Eight identical members join the two sides of a welded gantry truss.

- They fit square between chords of 30 mm square tube, whose facing sides are 1,230 mm apart, and are welded all round at both ends.
- Top and bottom must be flush with the chords, because plates lie across them.
- Vertical load on the worst one: 790 N at 325 mm each side of its middle, up or down.
- Horizontal load on the worst one, when the gantry hits its stops at 1 m/s: 2.6 kN at 520 mm each side of the middle, acting 54 mm below its centreline.
- The truss rides on a moving carriage, so weight counts.
- Painted after welding; indoor use.
- 16 a year.

Flush faces ask for a 30 mm section, and the stop load twists as well as bends, so it should be closed. I take S235 square tube, 30 × 30 × 2 mm, sawn square to 1,230 mm: the same stock as the chords, and easy to weld.

- Vertical: 790 N × 305 mm = 241 N m, or about 140 MPa at the vent hole.
- Stop: 2,640 N × 110 mm = 290 N m gives 156 MPa in bending. The 54 mm offset adds 143 N m of torsion, 46 MPa in shear. Together that is about 175 MPa, against a yield of 235.

So 2 mm is enough, though without much to spare in the hard stop.

Welding closes both ends, and hot air would blow through the last of the seam. A 4 mm hole through one wall at mid-length lets it out.

CAD program (FreeCAD, mm):

```python
"""Cross tube."""

import FreeCAD as App
import Part
from FreeCAD import Vector

Y = Vector(0, 1, 0)
TUBE, TUBE_WALL, TUBE_R, VENT_D = 30, 2, 3, 4
CHORD_X = 630


def rounded_bar(w, h, r, length):
    """A rectangular bar along z, with its long edges rounded."""
    bar = Part.makeBox(w, h, length, Vector(-w / 2, -h / 2, 0))
    long_edges = [e for e in bar.Edges if abs(e.CenterOfMass.z - length / 2) < 1e-6]
    return bar.makeFillet(r, long_edges)


def box_tube(w, h, wall, r, length):
    """A rectangular tube along z."""
    outer = rounded_bar(w, h, r, length)
    inner = rounded_bar(w - 2 * wall, h - 2 * wall, r - wall, length)
    return outer.cut(inner)


CROSS_L = 2 * CHORD_X - TUBE
length = CROSS_L
vent = True

tube = box_tube(TUBE, TUBE, TUBE_WALL, TUBE_R, length)
if vent:
    # lets the air out in welding
    tube = tube.cut(Part.makeCylinder(VENT_D / 2, 2 * TUBE_WALL, Vector(0, -TUBE / 2, length / 2), Y))

result = tube
Part.show(result)
```
